Everything on a three-finger claw hangs from this part, which fixes it to a robot wrist or a frame. Datum: its centre; angles anticlockwise from above; mm.
- Wrist: 40 h8 rim; four M5 bolts from below on a 31.5 circle, at 45° and every 90°; 5 mm dowel at 90° on that circle.
- Frame: flat on top; M4 bolts from above at radius 32 (39°, 159°, 279°) and 44 (136°, 256°), entering 6 to 12.
- Fingers toward 90°, 210°, 330°: each on four M2.5×16 flat-head screws from above, 36.5 and 53 out, 15 either side. They need 8.8 below the plate.
- Hub board toward 30°, reaching radius 66, to be covered from above: M2.5 screws from below, entering 4.8, at 45 out, ±22.5, and 56.5 out, ±24.3.
- Load: 50 N sideways on any finger, 232 below the underside.
- 30 a year.

A disc of 6061-T6, 136 mm across, covers the hub board with 2 mm to spare. At 30 a year I laser-cut the blank and machine the rest in one set-up, so the wrist's recess and every screw pattern share one position.

Thickness is 6 mm. That gives the hub screws their 4.8 mm of thread, and leaves the finger screws 10 mm of their 16, more than the 8.8 they need. The shove puts 50 × 0.232 = 11.6 N·m into one finger's screws. If only a strip 35 mm wide carried it, less two countersinks, that would be about 80 MPa, a third of yield. On a wrist, the recess's 4 mm floor is the weakest place: the same strip, less two 5.5 mm bolt holes, would see about 180 MPa there, two thirds of yield, so it still holds.

The 40 H7 recess is 2 mm deep and leaves 4 mm under the M5 heads. Countersinks of 5.8 mm take the 5.6 mm heads just below the top, so a frame seats flat. The frame and hub holes are tapped. There is also an 18 mm centre hole, and four spare 2.9 mm holes.

CAD program (build123d, mm):

```python
"""Base plate."""

from math import cos, radians, sin
from build123d import *

SIDE_HOLES = [(x, y) for x in (-3.5, 13, 29.5) for y in (-15, 15)]
PLATE_D, PLATE_T, PLATE_EDGE, CENTRE_HOLE = 136, 6, 0.5, 18
ROOT_R = 40  # centre to a finger's swivel axis
RECESS_D, RECESS_DEPTH = 40, 2  # H7; it centres the plate on the 40 h8 rim of an ISO 9409-1-31.5-4-M5 flange
WRIST_PCD, WRIST_HOLE, DOWEL_HOLE = 31.5, 5.5, 5  # that flange's bolts, and its dowel (H7)
FRAME_INNER, FRAME_OUTER = (32, 69), (44, 46)  # M4 holes for a frame: radius, and angle from a finger. Its bolts enter 6 to 12 from above.
FRAME_OUTER_FINGERS = ("left", "rear")  # the hub lies beside the right finger, and no frame hole opens into it
PLATE_SPARES = [(40, 262), (40, 278), (44.5, 119), (52.5, 119)]  # small spare holes: radius, and direction from the centre
SINK_D = 5.8  # takes the mount screws' heads just under the top
MOUNT_HOLES = SIDE_HOLES[:4]
HUB_BEARING, HUB_R = 30, 52  # its direction and distance from the centre
BOARD_HOLES = [(x, side * y) for x, y in ((-7, 22.5), (4.5, 24.3)) for side in (-1, 1)]
M25 = 2.5
M4 = 4
FREE_M25 = 2.9
FINGERS = {"left": (210, (-9, -31, 35)), "right": (330, (-10, -51, 55)), "rear": (90, (15, -40, 49))}
UP = (Align.CENTER, Align.CENTER, Align.MIN)


def polar(r, angle):
    return r * cos(radians(angle)), r * sin(radians(angle))


def round_the_plate(points, fingers=tuple(FINGERS)):
    """Points given for a finger on +x, repeated for these fingers."""
    return [tuple(Vector(p).rotate(Axis.Z, FINGERS[name][0]))[:2] for name in fingers for p in points]


MOUNT_BOLTS = round_the_plate([(ROOT_R + x, y) for x, y in MOUNT_HOLES])
PLATE_HOLES = round_the_plate([polar(*FRAME_INNER)]) + round_the_plate([polar(*FRAME_OUTER)], FRAME_OUTER_FINGERS)
PLATE_SPARE_HOLES = [polar(*spot) for spot in PLATE_SPARES]
WRIST_BOLTS = [polar(WRIST_PCD / 2, 45 + 90 * k) for k in range(4)]
DOWEL_AT = polar(WRIST_PCD / 2, 90)
HUB_BOLTS = [tuple(Vector(HUB_R + x, y).rotate(Axis.Z, HUB_BEARING))[:2] for x, y in BOARD_HOLES]

with BuildPart() as plate:
    Cylinder(PLATE_D / 2, PLATE_T, align=UP)
    with Locations((0, 0, PLATE_T)):
        CounterBoreHole(CENTRE_HOLE / 2, RECESS_D / 2, RECESS_DEPTH)
    chamfer(plate.edges().group_by(Axis.Z)[-1], PLATE_EDGE)
    for spots, d in ((WRIST_BOLTS, WRIST_HOLE), ([DOWEL_AT], DOWEL_HOLE), (PLATE_SPARE_HOLES, FREE_M25), (PLATE_HOLES, M4), (HUB_BOLTS, M25)):  # the last two are tapped
        with Locations(*spots):
            Hole(d / 2)
    with Locations(*[(x, y, PLATE_T) for x, y in MOUNT_BOLTS]):
        CounterSinkHole(FREE_M25 / 2, SINK_D / 2, counter_sink_angle=90)

result = plate.part
```
